- Fixes a cable's yarn and jacket to a zinc anchor. Datum: rear face of the anchor's flange; lengths run back.
- Anchor: spigot 4.4 mm across to 6.5, with three grooves 0.15 deep at 2.5, 4.0 and 5.5. A cone leads to a nipple, 2.6 to 2.5 across, from 7.5 to 11.0.
- Aramid yarn lies flat on the spigot. The jacket, 3.0 outside with a 0.35 wall, is pushed over the nipple.
- A housing wall ends at 0.95, and the ring must stay behind it.
- A rubber boot goes over the ring, which may be 5.2 mm across at most.
- Load: 90 N cable pull, and the jacket's twist.
- Must pass over the loose yarn and jacket before it is closed.
- 100,000 a year, indoors.

It must slip on loose and then stay shut, so it is soft C260 brass, which takes a large set without cracking. It is deep drawn as a stepped tube 0.35 mm thick and crimped in place.

The barrel is 5.1 mm across when closed, with no allowance for the yarn's thickness, so its grip is to be tested. Three beads press 0.15 mm into the anchor's grooves and trap the yarn there, so the yarn doesn't rely on friction along a smooth spigot.

The neck follows the cone down to a 2.9 mm bore over the nipple. There it squeezes the jacket's wall from 0.35 to 0.2 mm, which also passes twist to the anchor. Even if the jacket took all 90 N, the neck's 3.6 mm² would see 25 MPa. The ring runs from 1.5 to 11.0 mm, the whole length of both grips, and clears the housing's wall.

The model, in CadQuery:

```python
"""Crimp ring. As crimped, its barrel on the yarn and its neck on the jacket; the yarn that lies flat under it is left out.

The ring's axis is x. The rear face of the anchor's flange, the brief's datum, is at x = -64.3, and back is toward -x."""

import cadquery as cq

FIT = 0.05
FLANGE_X = -64.3
SPIGOT_D = 4.4
SPIGOT_L = 6.5
CONE_L = 1
NIPPLE_L = 3.5
SPIGOT_END = FLANGE_X - SPIGOT_L
JACKET_X = SPIGOT_END - CONE_L
RING_X, RING_T, NECK_BORE = -65.8, 0.35, 2.9  # the ring's neck squeezes the jacket's wall from 0.35 to 0.2 on the nipple
RING_R, RING_L = SPIGOT_D / 2 + RING_T, RING_X - SPIGOT_END
BEADS, BEAD_PITCH, BEAD_R, BEAD_DEPTH = 3, 1.5, 0.6, 0.15  # its barrel crimps the yarn into the anchor's grooves
BEAD_Y = SPIGOT_D / 2 - BEAD_DEPTH + BEAD_R
BOOT_END = -103


def side(path, distance):
    """The corners of a line beside the path, outward for a positive distance."""
    normals = []
    for a, b in zip(path, path[1:]):
        along = (cq.Vector(*b) - cq.Vector(*a)).normalized()
        normals.append(cq.Vector(along.y, -along.x, 0))
    normals = [normals[0]] + normals + [normals[-1]]
    points = []
    for p, m, n in zip(path, normals, normals[1:]):
        corner = cq.Vector(*p) + (m + n) * (distance / (1 + m.dot(n)))
        points.append((corner.x, corner.y))
    return points


def corners(a, b):
    """Selects the two vertices at these points."""
    return cq.selectors.NearestToPointSelector(a) + cq.selectors.NearestToPointSelector(b)


barrel, neck = RING_R - RING_T / 2, (NECK_BORE + RING_T) / 2
path = [(RING_X, barrel), (SPIGOT_END - RING_T, barrel), (JACKET_X - RING_T, neck + FIT), (JACKET_X - NIPPLE_L, neck)]
outer, inner = side(path, RING_T / 2), side(path, -RING_T / 2)
bead_x = RING_X - RING_L / 2

section = (
    cq.Sketch()
    .polygon(outer + inner[::-1] + outer[:1])
    # the bends: RING_T inside, twice that outside
    .vertices(corners(outer[1], inner[2]))
    .fillet(2 * RING_T)
    .reset()
    .vertices(corners(inner[1], outer[2]))
    .fillet(RING_T)
    .reset()
    # the beads
    .push([(bead_x + (i - (BEADS - 1) / 2) * BEAD_PITCH, BEAD_Y) for i in range(BEADS)])
    .circle(BEAD_R)
    .circle(BEAD_R - RING_T, mode="s")
    .reset()
    .push([((BOOT_END + RING_X) / 2, RING_R / 2)])
    .rect(RING_X - BOOT_END, RING_R, mode="i")
    .reset()
    .clean()
)

result = cq.Workplane("XY").placeSketch(section).revolve(360, (0, 0, 0), (1, 0, 0))
```
